Wire wound on a stator tooth must turn round both ends of the iron without touching it; this piece sits on each end, and at the rear also carries two terminal pins and a ring-shaped circuit board. Take the iron's end face and the motor's axis as datum, with the tooth along X. The tooth is 4 mm wide from 16.7 to 23.9 mm; its tip stops 1 mm short of the joints at ±15°, one of which has a 0.4 mm tongue, and the iron's back has a groove 2.2 mm wide, its round floor centred at 26.4 mm. The wound teeth are slid together along the axis, so each tongue passes the next tooth's insulator. The coil builds up 1.8 mm at the tip and 3.9 mm at the yoke. The 1 mm pins stand at (25, ±2.3); the board lies 7.6 mm up, is 1.6 mm thick and has a 1.6 mm hole at (24.9, 0). A 30.4 mm rotor turns inside. Outside lies a 53 mm bore at the front; at the rear the bore is 54 mm, and a film sleeve 0.25 mm thick and 52.6 mm inside lies between. The winding reaches about 120 °C; 1.2 million a year.

One moulding in flame-retardant, glass-filled PA6 serves both ends of the tooth. It stays 0.55 mm off both joints at the yoke, so the tongue clears it whichever way round it sits.

The wire runs over a saddle 3 mm high with 0.7 mm edges. The inner wall is 5.2 mm high and the outer one 7.6 mm; the coil reaches 4.8 and 6.9 mm there, below both tops.

The outer wall is also the board's seat. It is notched down to 5.5 mm round each pin, which leaves room to wrap the wire on; the posts left standing between and beside the notches hold back the coil's top turns. The pins press 3 mm deep into holes 0.01 mm tight. A 1.4 mm peg stands 1.1 mm through the board and finds its hole before the pins do.

Three tabs, 2 mm long, locate the piece: two beside the tip and one in the back groove, with 0.05 mm of play. The outside is 52.6 mm across, 0.2 mm clear of the bore at the front and size on size with the film sleeve at the rear.

CAD program (CadQuery, mm):

```python
"""End insulator."""

from math import cos, hypot, radians, sin, sqrt, tan
import cadquery as cq

teeth, tooth_w, slot_opening = 12, 4, 2
half_pitch = 180 / teeth
tooth_from, tooth_to = 16.7, 23.9  # the flat back of the tooth's tip and the flat inner face of the yoke
tongue_h = 0.4
back_groove_r, back_groove_w = 26.4, 2.2  # the middle of its round floor, and its width
insulator_d, insulator_bore, insulator_gap, insulator_play, insulator_draft = 52.6, 31.8, 0.15, 0.05, 0.5
saddle_h, saddle_r, inner_wall_h, post_h, post_w, tab_h = 3, 0.7, 5.2, 7.6, 2.2, 2
peg_circle_r = 24.9
peg_d = 1.4
peg_proud = 1.1
pin_spot = (25, 2.3)
pin_d = 1
pin_grip = 0.01
pin_seat_h = 5.5
pin_depth = 3
liner_t = 0.2
board_t = 1.6


def lean(depth, angle):
    """How far a drafted wall moves over that depth."""
    return depth * tan(radians(angle))


def level(z):
    return cq.Workplane("XY", origin=(0, 0, z))


def beside_joint(x, gap):
    """The point at x that stands so far off the joint with the next segment."""
    return x, lean(x, half_pitch) - gap / cos(radians(half_pitch))


def beside_joint_on_circle(r, gap):
    """The point at radius r that stands so far off the joint with the next segment."""
    a = radians(half_pitch)
    along = sqrt(r**2 - gap**2)
    return along * cos(a) + gap * sin(a), along * sin(a) - gap * cos(a)


pin_spots = [(pin_spot[0], side * pin_spot[1]) for side in (1, -1)]


def make_end_insulator():
    """Lies on a segment at z = 0. The wire runs over a rounded saddle between two walls; the outer one carries the terminal pins and the ring board."""
    bore_r, outer_r = insulator_bore / 2, insulator_d / 2

    x0, y0 = beside_joint_on_circle(bore_r, insulator_gap)
    x1, y1 = beside_joint(tooth_from, insulator_gap)
    inner_wall = (
        cq.Workplane("XY")
        .moveTo(x0, -y0)
        .lineTo(x1, -y1)
        .lineTo(x1, y1)
        .lineTo(x0, y0)
        .threePointArc((bore_r, 0), (x0, -y0))
        .close()
        .extrude(inner_wall_h, taper=insulator_draft)
    )

    x0, y0 = beside_joint(tooth_to, tongue_h + insulator_gap)
    x1, y1 = beside_joint_on_circle(outer_r, tongue_h + insulator_gap)
    outer_wall = (
        cq.Workplane("XY")
        .moveTo(x0, -y0)
        .lineTo(x1, -y1)
        .threePointArc((outer_r, 0), (x1, y1))
        .lineTo(x0, y0)
        .close()
        .extrude(post_h, taper=insulator_draft)
    )

    saddle = (
        cq.Workplane("YZ", origin=(tooth_from - liner_t, 0, 0))
        .center(0, saddle_h / 2)
        .rect(tooth_w, saddle_h)
        .extrude(tooth_to - tooth_from + 2 * liner_t)
        .edges("|X and >Z")
        .fillet(saddle_r)
    )
    insulator = inner_wall.union(saddle).union(outer_wall)

    # a notch round each pin, where the wire is wrapped on
    insulator = (
        insulator.copyWorkplane(level(post_h))
        .pushPoints(pin_spots)
        .rect(tooth_w, 2 * pin_spot[1] - post_w)
        .cutBlind(pin_seat_h - post_h, taper=insulator_draft)
        .copyWorkplane(level(pin_seat_h))
        .pushPoints(pin_spots)
        .hole(pin_d - pin_grip, pin_depth)
    )

    # the peg finds the ring board before the pins do
    peg = (
        level(post_h)
        .center(peg_circle_r, 0)
        .circle(peg_d / 2)
        .extrude(board_t + peg_proud)
        .faces(">Z")
        .edges()
        .chamfer(0.3)
    )

    # two tabs beside the tooth's tip and one in the back groove set it on the segment
    slot_gap = slot_opening / 2 - insulator_play
    tip_tab = (
        cq.Workplane("XY")
        .moveTo(*beside_joint_on_circle(bore_r, slot_gap))
        .lineTo(*beside_joint(tooth_from, slot_gap))
        .lineTo(*beside_joint(tooth_from, insulator_gap))
        .lineTo(*beside_joint_on_circle(bore_r, insulator_gap))
        .threePointArc(
            beside_joint_on_circle(bore_r, (slot_gap + insulator_gap) / 2),
            beside_joint_on_circle(bore_r, slot_gap),
        )
        .close()
        .extrude(-tab_h, taper=insulator_draft)
    )

    tab_r = back_groove_w / 2 - insulator_play
    x = (outer_r**2 - tab_r**2 + back_groove_r**2) / (2 * back_groove_r)
    y = sqrt(outer_r**2 - x**2)
    back_tab = (
        cq.Workplane("XY")
        .moveTo(x, -y)
        .threePointArc((outer_r, 0), (x, y))
        .threePointArc((back_groove_r - tab_r, 0), (x, -y))
        .close()
        .extrude(-tab_h, taper=insulator_draft)
    )

    return insulator.union(peg).union(tip_tab).union(tip_tab.mirror("XZ")).union(back_tab)


result = make_end_insulator()
```
